Please design the front housing of a benchtop syringe pump. In mm: x from the centreline, y back from its face, z up from the bench.

- Chassis, 108 wide, top at z 255: wall at y 12, screws x ±44, z 45/249. Its base lies on the floor: underside z 16.4 at y 12, falling 0.5° to the rear.
- Drive plate, flush: 68×213.5, corners R4.5, centre x 2, z 142.25.
- Lamps, 5 across: x -45.5, z 232/240.
- Name strip, front: 0.25 thick, 125.5 wide, z 17 to 32; its ends follow the face's lower corners, 3.5 inside them (R19.5), upper corners R2.
- Feet, 24 across: level tops at z 13.5, x ±33, y 22/88. Their M4 screws clamp the floor to the chassis.
- Switch, left side: 10.5×22 upright, centre y 87, z 51; snaps behind a 3 mm wall.
- Band: slides over the rear end from y 105; opening 137.5×252.5, R24.2, centre z 138.5; leave it 1 mm to shift.

Drips leave at x 2, y 26. Wiped with ethanol. 1,000 a year.

A deep shell with this many openings suits an injection mould, and 1,000 a year carries the tool. I use ABS, painted to shield it from ethanol; that still needs testing.

The wall is 3 mm, as the switch's barbs require. The face is 135 x 250 mm. The sides open at 0.5° of draft and end in a 3 mm long lip, 0.3 mm smaller all round than the band's opening. The last 4 mm before the lip flare out by 0.9 mm, so a shoulder hides that joint from the front. The shoulder ends at y 104, which gives the band its 1 mm.

Four bosses, 9 mm long, reach from the face to the chassis wall and take 3.5 mm tapping screws in 2.8 mm holes. Because of the draft the underside slopes, so each foot gets a shallow level seat, 25 mm across. An 8 mm hole in the floor lets drips out.

The model, in CadQuery:

```python
"""Cover."""

from math import radians, tan
import cadquery as cq

CLEAR = {1.6: 1.8, 3: 3.4, 4: 4.5}
MID_Z, WALL, WALL_FILLET = 138.5, 3, 1.5  # the wall, and its inside radius behind the cover's face
DRAFT = 0.5  # of the housing's sides
COVER_W, COVER_H, COVER_R, COVER_D = 135, 250, 23, 104
FLARE, FLARE_L, LIP_L, LIP_PLAY = 13, 4, 3, 0.3
BAND_W = 146
BAND_D = 33
BAND_WALL = 4.4
BAND_OUT = (BAND_W - COVER_W) / 2
LIP_OUT = BAND_OUT - BAND_WALL + BAND_D / 2 * tan(radians(DRAFT)) - LIP_PLAY
BOSS_R = 3.8
BOSS_HOLE = 2.8
FLOOR_Z = MID_Z - COVER_H / 2
STRIP_IN, STRIP_TOP, STRIP_T = 3.5, 32, 0.25
LAMP_X, LAMP_Z, LAMP_D = -45.5, (240, 232), 5
SWITCH_Y = 87
SWITCH_Z = 51
SWITCH_W = 10.5
SWITCH_H = 22
FOOT_D = 24
FEET = [(x, y) for y in (22, 88) for x in (-33, 33)]
COVER_BOSSES = [(x, z) for z in (45, 249) for x in (-44, 44)]
DRIVE_X, PLATE_W, PLATE_T, PLATE_R, PLATE_Z, PLATE_GAP = 2, 68, 12, 4.5, (35.5, 249), 0.5
SPILL_AT, SPILL_D = (DRIVE_X, 26), 8  # drips leave through the floor here


def facing(y):
    """The upright plane at depth y, seen from the front."""
    return cq.Workplane("XZ", origin=(0, y, 0))


def slope(length, draft=DRAFT):
    return length * tan(radians(draft))


def rounded(x, z, w, h, r):
    return cq.Sketch().push([(x, z)]).rect(w, h).reset().vertices().fillet(r).reset()


def shell_outline(out):
    """The outline of the cover's face, grown by out."""
    return rounded(0, MID_Z, COVER_W + 2 * out, COVER_H + 2 * out, COVER_R + out)


def shell_body(out, y0, y1, draft=0):
    """That outline from depth y0 to y1, growing by the draft on the way."""
    end = shell_outline(out + slope(y1 - y0, draft)).moved(cq.Location((0, 0, y0 - y1)))
    return facing(y0).placeSketch(shell_outline(out), end).loft(ruled=True)


def plate_outline(out=0):
    return rounded(
        DRIVE_X, sum(PLATE_Z) / 2, PLATE_W + 2 * out, PLATE_Z[1] - PLATE_Z[0] + 2 * out, PLATE_R + out
    )


def strip_outline(out=0):
    return (
        shell_outline(out - STRIP_IN)
        .push([(0, STRIP_TOP + out - COVER_H / 2)])
        .rect(2 * COVER_W, COVER_H, mode="i")
        .reset()
        .vertices(">Y")
        .fillet(2 + out)
        .reset()
    )


def cover_room():
    room = shell_body(slope(WALL) - WALL, WALL, COVER_D + LIP_L, DRAFT)
    return room.faces("<Y").edges().fillet(WALL_FILLET)


flare_y = COVER_D - FLARE_L
cover = shell_body(0, 0, flare_y, DRAFT).union(shell_body(slope(flare_y), flare_y, COVER_D, FLARE))
cover = cover.edges(
    cq.selectors.BoxSelector((-COVER_W, flare_y - 0.1, -COVER_H), (COVER_W, flare_y + 0.1, 2 * COVER_H))
).fillet(12)
cover = cover.faces("<Y").edges().fillet(0.8)
cover = cover.union(shell_body(LIP_OUT, COVER_D, COVER_D + LIP_L))
cover = cover.cut(cover_room())

# bosses for the chassis
boss_l = PLATE_T - WALL
for x, z in COVER_BOSSES:
    cover = cover.union(
        cq.Workplane(
            obj=cq.Solid.makeCone(
                BOSS_R, BOSS_R - slope(boss_l, 1), boss_l, cq.Vector(x, WALL, z), cq.Vector(0, 1, 0)
            )
        )
    )
cover = cover.cut(facing(WALL).pushPoints(COVER_BOSSES).circle(BOSS_HOLE / 2).extrude(-boss_l))

cover = cover.cut(facing(0).placeSketch(plate_outline(PLATE_GAP)).extrude(-WALL))
cover = cover.cut(
    facing(0).pushPoints([(LAMP_X, z) for z in LAMP_Z]).circle(LAMP_D / 2 + 0.25).extrude(-WALL)
)
cover = cover.cut(facing(0).placeSketch(strip_outline(0.3)).extrude(-STRIP_T - 0.1))
cover = cover.cut(
    cq.Workplane("XY")
    .box(3 * WALL, SWITCH_W + 0.2, SWITCH_H + 0.2)
    .rotate((0, 0, 0), (0, 0, 1), DRAFT)
    .translate((-COVER_W / 2 - slope(SWITCH_Y), SWITCH_Y, SWITCH_Z))
)

floor = cq.Workplane("XY", origin=(0, 0, FLOOR_Z))
cover = cover.cut(floor.pushPoints(FEET).circle((FOOT_D + 1) / 2).extrude(-2))
cover = cover.cut(floor.pushPoints(FEET).circle((CLEAR[4] + 0.5) / 2).extrude(WALL))
cover = cover.cut(
    cq.Workplane("XY", origin=(*SPILL_AT, FLOOR_Z - 1)).circle(SPILL_D / 2).extrude(2 * WALL)
)

result = cover
```
